Please design the planet gear for the slow stage of a 12 mm gearhead that drives a small robot's wheel. Three run in each gearhead and each robot has two, so we need 60,000 a year.

It turns on a nylon pin, 1.4 mm in diameter and 1.9 long, at a radius of 2.7 mm. It meshes with a nylon sun of 9 teeth, shift +0.25, and a fixed nylon ring of 45 teeth. Both are module 0.2, 25 degrees. Between the faces of the two carriers there is 2.16 mm.

At stall each pin carries 5.7 N, shared equally by the two meshes. The planet turns on its pin at up to about 1,050 rpm and reverses constantly. It is greased once for life. It is dropped onto its pin and into mesh by hand, out of sight of the teeth.

Between a sun of 9 and a ring of 45 the planet has (45 − 9) / 2 = 18 teeth, with a shift of −0.25 to suit the sun. I mould it in acetal, which slides well on nylon and barely swells.

The width is 2 mm, which leaves 0.16 between the carriers. Each mesh takes 2.85 N. Over the 1.7 mm of tooth between the end chamfers, with a form factor of about 0.3, that is 2.85 / (1.7 × 0.2 × 0.3) = 28 MPa, comfortable for acetal.

The bore is 1.45, so the pin has 0.05 mm of play. It is countersunk at the carrier's side, and the teeth are chamfered at both ends, so the gear finds pin and mesh by feel.

A well on the other face, 2.6 across and 0.3 deep, holds grease and keeps the gate's stub off the neighbouring carrier.

The part in CadQuery (millimetres):

```python
"""Output planet."""

from math import acos, cos, hypot, pi, radians, sin, tan
import cadquery as cq

MODULE, PRESSURE_ANGLE, SHIFT = 0.2, 25, 0.25
BACKLASH, PIN_PLAY = 0.04, 0.05  # together 2.2 degrees of lost motion at the wheel
PLANET_TEETH = 18
PLANET_TIP, PLANET_ROOT = 3.94, 3.04
ROOT_R = 0.3 * MODULE
OUTPUT_W, OUTPUT_PIN_D = 2, 1.4  # carries the wheel's torque; an input planet won't go on its pins
TOOTH_LEAD = 0.25
TOOTH_LEAD_L = 0.15
BORE_LEAD = 0.1
PLANET_WELL_D, PLANET_WELL_H = 2.6, 0.3  # holds grease, and keeps the gate's stub off the next face


def polar(radius, angle):
    return radius * cos(angle), radius * sin(angle)


def gear_outline(teeth, root, tip, shift, thinning):
    """Involute spur teeth, one of them on +x; radial below the base circle."""
    alpha = radians(PRESSURE_ANGLE)
    base = MODULE * teeth / 2 * cos(alpha)
    thickness = MODULE * (pi / 2 + 2 * shift * tan(alpha)) - thinning

    def half(radius):
        roll = acos(min(base / radius, 1))
        return thickness / (MODULE * teeth) + tan(alpha) - alpha - tan(roll) + roll

    foot, top, pitch = max(base, root / 2), tip / 2, 2 * pi / teeth
    middle = (foot + top) / 2
    outline = cq.Workplane("XY").moveTo(*polar(root / 2, -half(foot)))
    for at in (k * pitch for k in range(teeth)):
        if foot > root / 2:
            outline = outline.lineTo(*polar(foot, at - half(foot)))
        outline = (
            outline
            .threePointArc(polar(middle, at - half(middle)), polar(top, at - half(top)))
            .threePointArc(polar(top, at), polar(top, at + half(top)))
            .threePointArc(polar(middle, at + half(middle)), polar(foot, at + half(foot)))
        )
        if foot > root / 2:
            outline = outline.lineTo(*polar(root / 2, at + half(foot)))
        outline = outline.threePointArc(polar(root / 2, at + pitch / 2), polar(root / 2, at + pitch - half(foot)))
    return outline.close()


def spur_gear(outline, root, tip, width):
    """Stands on z = 0. The teeth are filleted at the root and chamfered at both ends."""
    envelope = (
        cq.Workplane("XZ")
        .polyline([
            (0, 0),
            (tip / 2 - TOOTH_LEAD, 0),
            (tip / 2 + TOOTH_LEAD, 2 * TOOTH_LEAD_L),
            (tip / 2 + TOOTH_LEAD, width - 2 * TOOTH_LEAD_L),
            (tip / 2 - TOOTH_LEAD, width),
            (0, width),
        ])
        .close()
        .revolve(360, (0, 0), (0, 1))
    )
    return (
        outline.extrude(width)
        .edges("|Z")
        .filter(lambda e: hypot(e.Center().x, e.Center().y) < root / 2 + 0.001)
        .fillet(ROOT_R)
        .intersect(envelope)
    )


width = OUTPUT_W
pin_d = OUTPUT_PIN_D

bore = pin_d + PIN_PLAY
outline = gear_outline(PLANET_TEETH, PLANET_ROOT, PLANET_TIP, -SHIFT, BACKLASH / 2)

result = (
    spur_gear(outline, PLANET_ROOT, PLANET_TIP, width)
    .faces("<Z").workplane(origin=(0, 0, 0))
    .cboreHole(bore, PLANET_WELL_D, PLANET_WELL_H)
    .faces(">Z").workplane(origin=(0, 0, width))
    .cskHole(bore, bore + 2 * BORE_LEAD, 90)
)
```
